Housing of a hydraulic directional valve; 20,000 a year. Datum: centre of the underside, x along the spool, z up.

- Subplate ISO 4401-05: M6 x 40 screws at x −29.5 and 24.5, y −26 and 20, with 10 mm in the subplate. Ports, 11.2 mm at most, each sealed by an O-ring 12.42 x 1.78: P (−2.5, −19.7), A (7.8, −4.6), B (−12.8, −4.6), T (21.3, 6.5) and (−26.3, 6.5); join both T.
- Spool: 16 mm, axis at z 41, stroke ±3.5. Metering lands at |x| 5.5 to 16.5, guide lands 26 to 31. Closed at centre with 1.5 mm overlap; 90 mm² open.
- Centring washers, 19 mm, rest at |x| 31.
- Solenoid tubes: M24 x 1.5, flanges at |x| 46, 11.5 mm deep, O-ring 21.5 x 2 on a 21.8 neck.
- Coil dowels: 3 mm, reaching in 3.5 mm, at z 19.5, y 10 (right) and −10 (left).
- Top: nameplate, two 3 x 6 rivets, M8 x 1 bleed plug.
- 350 bar; T and tubes 160 bar.

The passages have to widen round a 16 mm bore and hold 350 bar, so I cast the body in ductile iron round one sand core and machine every fitting face.

The P and work galleries are cored 6 mm wide, with 5 mm webs between them. Recesses 20 mm across and 8 mm wide, at |x| 7 to 15, give A and B accurate edges and the 1.5 mm overlap. At full stroke 2 mm opens: π × 16 × 2 = 100 mm².

An 11 mm arch above the bore joins the T galleries. It runs on to x 37, so that the bleed hole at x 31 meets it.

The ports are drilled 10.8 mm. Screw counterbores go down to 30 mm above the underside, which leaves 10 mm of an M6 x 40 for the subplate.

Each tube's O-ring sits in a 25 mm seat: (25 − 21.8) / 2 = 1.6 mm for a 2 mm cord, 20% squeeze. Two 6 mm holes at each end vent the spring chamber to T.

CAD program (build123d, mm):

```python
"""Body."""

from math import acos, degrees, radians, tan
from build123d import *

BREAK = 0.5
MOUTH_ANGLE = 60
POINT = 0.3  # length of a 118 degree drill point, in diameters
BODY_L, BODY_W, BODY_H, AXIS_Z = 92, 70, 76, 41
END = BODY_L / 2
FOOT_X, FOOT_H, FOOT_ANGLE = 40.5, 2.5, 30
MARK_X, MARK_Z, MARK, MARK_DEPTH = 24.5, 59, 12.5, 1.2
FACE_X, FACE_Y, BOLT_DX, BOLT_DY = -2.5, -3, 54, 46
BOLTS = [(FACE_X + i * BOLT_DX / 2, FACE_Y + j * BOLT_DY / 2) for i, j in ((-1, -1), (1, -1), (1, 1), (-1, 1))]
ISO_PORTS = {"P": (27, 6.3), "A": (16.7, 21.4), "B": (37.3, 21.4), "TA": (3.2, 32.5), "TB": (50.8, 32.5)}
PORTS = {name: (FACE_X + BOLT_DX / 2 - x, FACE_Y - BOLT_DY / 2 + y) for name, (x, y) in ISO_PORTS.items()}
PORT_DEPTH = {"P": 38, "A": 20, "B": 20, "TA": 13, "TB": 26}
PORT_D, PORT_SEAT_D, PORT_SEAT_DEPTH = 10.8, 15.75, 1.35
BOLT_D, BOLT_HEAD_D, BOLT_GRIP = 6.6, 11, 30
BLEED_AT = (31, FACE_Y)
BLEED_THREAD = 8
BLEED_DEPTH = 12
RIVETS = [(9, FACE_Y + j * BOLT_DY / 2) for j in (-1, 1)]
RIVET_D = 3
RIVET_L = 6
DOWEL_HOLE = 3.4
DOWEL_DEPTH = 4.5
DOWEL_Y = 10
DOWEL_DROP = 21.5
BORE_D = 16
CORED_W, CORED_R, WORK_X, TANK_FROM, TANK_TO = 6, 2.4, 11, 20.5, 26
TANK_X = (TANK_FROM + TANK_TO) / 2
EDGE_D, WORK_W, OUTLET_W = 20, 8, 5  # machined control edges of A and B, and outlets to T
RECESSES = [(side * x, width) for side in (-1, 1) for x, width in ((WORK_X, WORK_W), (TANK_FROM, OUTLET_W))]
ARCH_Z, ARCH_D, ARCH_END = 63.5, 11, 37  # links the tank galleries
P_GALLERY = [(0, AXIS_Z, 12), (-20, 37, 8)]
WORK_GALLERY = [(0, AXIS_Z, 12), (-5, 18, 7)]
TANK_GALLERY, TANK_LEGS = [(-1.5, AXIS_Z, 12), (FACE_Y, ARCH_Z, 7)], {1: (4, 13, 7), -1: (5, 27, 7)}
SEAT_X, CHAMBER_D, TAP_DEPTH, TUBE_SEAT_D, VENT_D, VENT_DEPTH = 31, 22.5, 12.7, 25, 6, 21
THREAD = 24
RELIEF_W = 2.5
UP = (Align.CENTER, Align.CENTER, Align.MIN)
DOWN = (Align.CENTER, Align.CENTER, Align.MAX)


def galleries():
    """The oil passages that the sand core leaves."""
    cored = [(0, CORED_W, P_GALLERY)]
    for side in (-1, 1):
        cored += [(side * WORK_X, CORED_W, WORK_GALLERY), (side * TANK_X, TANK_TO - TANK_FROM, [*TANK_GALLERY, TANK_LEGS[side]])]
    with BuildPart() as core:
        for x, width, circles in cored:
            with BuildSketch(Plane.YZ.offset(x)):
                for y, z, r in circles:
                    with Locations((y, z)):
                        Circle(r)
                for branch in circles[1:]:
                    Polygon(*duct(circles[0], branch), align=None)
            extrude(amount=width / 2, both=True)
        fillet(core.faces().filter_by(Axis.X).edges(), CORED_R)
        with BuildSketch(Plane.YZ.offset(-TANK_X)):
            with Locations((FACE_Y, ARCH_Z)):
                Circle(ARCH_D / 2)
        extrude(amount=TANK_X + ARCH_END)
        fillet(core.faces().sort_by(Axis.X)[-1].edges(), 2)
    return core.part


def duct(a, b):
    """The four points where the outer tangents touch two circles (y, z, radius)."""
    run = Vector(b[:2]) - Vector(a[:2])
    angle = degrees(acos((a[2] - b[2]) / run.length))
    return [Vector(c[:2]) + run.normalized().rotate(Axis.Z, way * angle) * c[2] for c, way in ((a, -1), (b, -1), (b, 1), (a, 1))]


def mark_panels():
    """The two sunk panels that are cast in the front face."""
    with BuildPart() as panels:
        with BuildSketch(Plane.XZ.offset(BODY_W / 2)):
            with Locations((-MARK_X, MARK_Z), (MARK_X, MARK_Z)):
                RectangleRounded(MARK, MARK, 1.2)
        extrude(amount=-MARK_DEPTH, taper=15)
    return panels.part


with BuildPart() as body:
    with BuildSketch(Plane.XZ):
        Polygon((0, 0), (FOOT_X - FOOT_H * tan(radians(FOOT_ANGLE)), 0), (FOOT_X, FOOT_H), (END, FOOT_H), (END, BODY_H), (0, BODY_H), align=None)
        mirror(about=Plane.YZ)
    extrude(amount=BODY_W / 2, both=True)
    add([galleries(), mark_panels()], mode=Mode.SUBTRACT)
    # Spool bore with its control edges
    with Locations(Pos(0, 0, AXIS_Z) * Rot(0, 90, 0)):
        Cylinder(BORE_D / 2, BODY_L, mode=Mode.SUBTRACT)
        for x, width in RECESSES:
            with Locations((0, 0, x)):
                Cylinder(EDGE_D / 2, width, mode=Mode.SUBTRACT)
    # Spring chambers with their vents to T, tube threads and dowel holes
    with Locations(*[Plane((side * END, 0, AXIS_Z), (0, 0, -1), (side, 0, 0)) for side in (-1, 1)]):
        CounterBoreHole(CHAMBER_D / 2, THREAD / 2, TAP_DEPTH, END - SEAT_X)
        CounterSinkHole(TUBE_SEAT_D / 2, TUBE_SEAT_D / 2 + BREAK, RELIEF_W, MOUTH_ANGLE)
        with Locations((0, 0, SEAT_X - END)):
            Cone(BORE_D / 2, BORE_D / 2 + BREAK, BREAK / tan(radians(MOUTH_ANGLE / 2)), align=DOWN, mode=Mode.SUBTRACT)
        with GridLocations(BORE_D, 0, 2, 1):
            Cylinder(VENT_D / 2, VENT_DEPTH, align=DOWN, mode=Mode.SUBTRACT)
        with Locations((DOWEL_DROP, DOWEL_Y)):
            Hole(DOWEL_HOLE / 2, DOWEL_DEPTH)
    # Ports with O-ring seats
    for name, at in PORTS.items():
        with Locations(Pos(*at) * Rot(180, 0, 0)):
            CounterBoreHole(PORT_D / 2, PORT_SEAT_D / 2, PORT_SEAT_DEPTH, PORT_DEPTH[name])
        with Locations((*at, PORT_DEPTH[name])):
            Cone(PORT_D / 2, 0, POINT * PORT_D, align=UP, mode=Mode.SUBTRACT)
    # Bolt holes, bleed port and rivet holes
    with Locations((0, 0, BODY_H)):
        with Locations(*BOLTS):
            CounterBoreHole(BOLT_D / 2, BOLT_HEAD_D / 2, BODY_H - BOLT_GRIP)
        with Locations(BLEED_AT):
            Hole(BLEED_THREAD / 2, BLEED_DEPTH)
        with Locations(*RIVETS):
            Hole(RIVET_D / 2, RIVET_L)

result = body.part
```
